I need a cover for a 40 g quadcopter that also holds its camera, 30 a year. It sits on a flat deck; measure from the deck's middle, y rearward, z up.

M2 screws come up at (±27.6, 0) and stand 4.4 mm proud. The camera is an 11 x 11 x 0.8 mm board with a 10.2 mm lens in front. It goes in from below by hand, near y = −22, looks 8 degrees up, and must stay put in a crash.

Inside, the video aerial's tie reaches z = 19. That aerial, 3 mm thick, leaves at the rear at z = 15.7, above two power leads. A capacitor at the rear, out to x = −10, reaches z = 17. Two radio boards lie from z = 7.3 to 10.6, with their rear corners at (13.8, 12.1) and (−15.5, 11.2). The receiver's 2.6 mm aerial tube goes up through the top at (0, −10). Motor leads enter low from all four motors. Propellers sweep 15.7 mm round (±30.0, −32.7) and (±28.1, 27.9) from z = 9 up.

The shell has to narrow upward to miss the propellers, which also lets it print roof down with its walls unsupported. It is PLA, in 0.15 mm layers for the slopes and small catches. The walls are about 0.8 mm, two beads.

A 4.4 mm upright skirt draws in to a smaller roof at 21.6 mm. That leaves 1.8 mm over the aerial's tie and at least 4 mm to the blades.

The camera's board slides up two grooves, 1.1 mm wide for the 0.8 mm board, under a cross bar tilted 8 degrees. A 0.35 mm barb in each groove leads in at 27 degrees and holds at 45.

Notches at the rim let the motor leads in, and the rear two also clear the radio boards' corners. A rear slot passes the aerial and power leads, and widens toward −x for the capacitor. A funnel under the 2.7 mm roof hole guides the receiver's aerial. Solid blocks in the side corners take the screws in 1.7 mm holes, 5.2 mm deep.

The model, in FreeCAD:

```python
"""Canopy. The origin is on its rim, midway between its two screws."""

import FreeCAD as App
import Part
from FreeCAD import Vector
from math import hypot, sqrt

SIDE = 32
NOSE = 42
TAIL = 29.2
BOSS_D = 4.2
M2_PILOT = 1.7
CANOPY_SCREW_X = 27.6
CANOPY_H, SKIRT_H, CANOPY_WALL = 21.6, 4.4, 0.8
RIM_SIDE, RIM_FRONT, RIM_REAR, ROOF_SIDE, ROOF_REAR = 31, 47, 29.4, 18.8, 17.2  # corners of the two kites
BROW_Y, KNEE_Y, CHEEK_Y = -22.2, -35.8, -40.4  # the camera opening's edge at the roof, the skirt and the rim
FRONT_NOTCH, NOTCH_RAMP = (-7.5, -24), 4.4  # lets the motor leads in
REAR_NOTCH, REAR_NOTCH_H = (7, 12.5, 20), 11.4  # clears the motor leads and the radio boards' corners
REAR_SLOT_W, REAR_SLOT_H, CANOPY_END = 7.6, 19.4, 24.8  # for the video aerial and the power leads
CAP_WAY_W, CAP_WAY_Y, CAP_WAY_H = 10.4, 11.8, 17.4  # the slot widens toward -x for the capacitor
ROOF_HOLE_D, ROOF_HOLE_Y = 2.7, -10  # for the receiver's aerial
FUNNEL_D, FUNNEL_H = 5.1, 1.4  # leads that aerial in from below
MOUNT_Y, MOUNT_T, MOUNT_H, MOUNT_TILT, MOUNT_LIP = -22, 2.8, 14.6, 8, 0.6  # the mount that the camera's board slides up into
MOUNT_BAR, MOUNT_LEG, MOUNT_PLAY, BARB, BARB_LEAD = 2.2, 2.8, 0.3, 0.35, 0.7  # a barb in each groove snaps under the camera's board
GROOVE_MOUTH = 0.3
CANOPY_PILOT_H = 5.2
CAMERA_W = 11
CAMERA_T = 0.8


def block(width, depth, height, x=0, y=0, z=0):
    """A box centred on x and y that stands on z."""
    return Part.makeBox(width, depth, height, Vector(x - width / 2, y - depth / 2, z))


def prism(points, along):
    """The polygon through the points, extruded."""
    return Part.Face(Part.makePolygon(points + points[:1])).extrude(along)


def canopy_body(inset):
    """The faceted body, or with an inset the room in it: an upright skirt, drawn in to a smaller roof."""
    rise = CANOPY_H - SKIRT_H
    wall = inset * hypot(1, (RIM_SIDE - ROOF_SIDE) / sqrt(2) / rise)
    kites = []
    for z in (-inset, SKIRT_H, CANOPY_H - inset):
        share = max(z - SKIRT_H, 0) / rise
        side, rear = RIM_SIDE + (ROOF_SIDE - RIM_SIDE) * share, RIM_REAR + (ROOF_REAR - RIM_REAR) * share
        front = RIM_FRONT * side / RIM_SIDE
        # each pair of sides moves in by the wall, and the side corners are where they meet
        front_scale = 1 - wall * hypot(1 / side, 1 / front)
        rear_scale = 1 - wall * hypot(1 / side, 1 / rear)
        y = (rear_scale - front_scale) / (1 / front + 1 / rear)
        x = side * (front_scale + y / front)
        points = [Vector(0, -front * front_scale, z), Vector(x, y, z), Vector(0, rear * rear_scale, z), Vector(-x, y, z)]
        kites.append(Part.makePolygon(points + points[:1]))
    return Part.makeLoft(kites, True, True)


outside, room = canopy_body(0), canopy_body(CANOPY_WALL)
groove, seat = (CAMERA_W + MOUNT_PLAY) / 2, -MOUNT_BAR - CAMERA_W
foot = seat - BARB - BARB_LEAD

# the camera mount, drawn upright with its top at the origin
mount = block(2 * SIDE, MOUNT_T, -foot, z=foot)
half_slot = (CAMERA_T + MOUNT_PLAY) / 2
half_mouth = half_slot + GROOVE_MOUTH
mouth = prism([
    Vector(-groove, -half_mouth, foot),
    Vector(-groove, half_mouth, foot),
    Vector(-groove, half_slot, foot + BARB_LEAD),
    Vector(-groove, -half_slot, foot + BARB_LEAD),
], Vector(2 * groove, 0, 0))
mount = mount.cut([
    block(CAMERA_W - 2 * MOUNT_LIP, MOUNT_T, CANOPY_H, z=-MOUNT_BAR - CANOPY_H),
    block(2 * groove, CAMERA_T + MOUNT_PLAY, CANOPY_H, z=-MOUNT_BAR - CANOPY_H),  # grooves for the camera's board
    mouth,
])
barbs = []  # they hold at 45 degrees and lead in at 27
for side in (-1, 1):
    barbs.append(prism([
        Vector(side * groove, -MOUNT_T / 2, seat),
        Vector(side * (groove - BARB), -MOUNT_T / 2, seat - BARB),
        Vector(side * groove, -MOUNT_T / 2, foot),
    ], Vector(0, MOUNT_T, 0)))
mount = mount.fuse(barbs).removeSplitter()
mount.Placement = App.Placement(Vector(0, MOUNT_Y, MOUNT_H), App.Rotation(Vector(1, 0, 0), -MOUNT_TILT))
mount = mount.cut(block(4 * SIDE, 4 * NOSE, CANOPY_H, z=MOUNT_H - 0.2))

fittings = [mount]
for side in (-1, 1):
    fittings.append(block(BOSS_D + 2, BOSS_D, CANOPY_H, x=side * (CANOPY_SCREW_X + 1)))  # screw blocks in the side corners
fittings.append(Part.makeCylinder(FUNNEL_D / 2 + CANOPY_WALL, CANOPY_WALL + FUNNEL_H,
                                  Vector(0, ROOF_HOLE_Y, CANOPY_H - CANOPY_WALL - FUNNEL_H)))

canopy = outside.cut(room.cut(fittings)).removeSplitter()

camera_opening = prism([Vector(-SIDE, y, z) for y, z in (
    (BROW_Y, CANOPY_H), (-2 * NOSE, CANOPY_H), (-2 * NOSE, 0), (CHEEK_Y, 0), (KNEE_Y, SKIRT_H),
)], Vector(2 * SIDE, 0, 0))
rear_notch = prism([Vector(-SIDE, y, z) for y, z in (
    (REAR_NOTCH[0], 0), (REAR_NOTCH[2], 0), (REAR_NOTCH[2], SKIRT_H), (REAR_NOTCH[1], REAR_NOTCH_H), (REAR_NOTCH[0], REAR_NOTCH_H),
)], Vector(2 * SIDE, 0, 0))
canopy = canopy.cut([camera_opening, rear_notch])

notch = prism([Vector(groove + MOUNT_LEG, y, z) for y, z in (  # it spares the mount's two legs
    (FRONT_NOTCH[0], 0), (FRONT_NOTCH[0], SKIRT_H), (FRONT_NOTCH[1], SKIRT_H), (FRONT_NOTCH[1] - NOTCH_RAMP, 0),
)], Vector(SIDE, 0, 0))
canopy = canopy.cut([notch, notch.mirror(Vector(0, 0, 0), Vector(1, 0, 0))])

canopy = canopy.cut(block(REAR_SLOT_W, 2 * TAIL - ROOF_REAR, REAR_SLOT_H, y=TAIL))
canopy = canopy.cut(Part.makeBox(4 * SIDE, TAIL, 2 * CANOPY_H, Vector(-2 * SIDE, CANOPY_END, -CANOPY_H / 2)))
canopy = canopy.cut(Part.makeBox(CAP_WAY_W, TAIL, CAP_WAY_H, Vector(-CAP_WAY_W, CAP_WAY_Y, 0)))

canopy = canopy.cut(Part.makeCylinder(ROOF_HOLE_D / 2, 2 * CANOPY_WALL, Vector(0, ROOF_HOLE_Y, CANOPY_H - 2 * CANOPY_WALL)))
canopy = canopy.cut(Part.makeCone(FUNNEL_D / 2, ROOF_HOLE_D / 2, FUNNEL_H,
                                  Vector(0, ROOF_HOLE_Y, CANOPY_H - CANOPY_WALL - FUNNEL_H)))
for side in (-1, 1):
    canopy = canopy.cut(Part.makeCylinder(M2_PILOT / 2, CANOPY_PILOT_H, Vector(side * CANOPY_SCREW_X, 0, 0)))

result = canopy.removeSplitter()
Part.show(result)
```
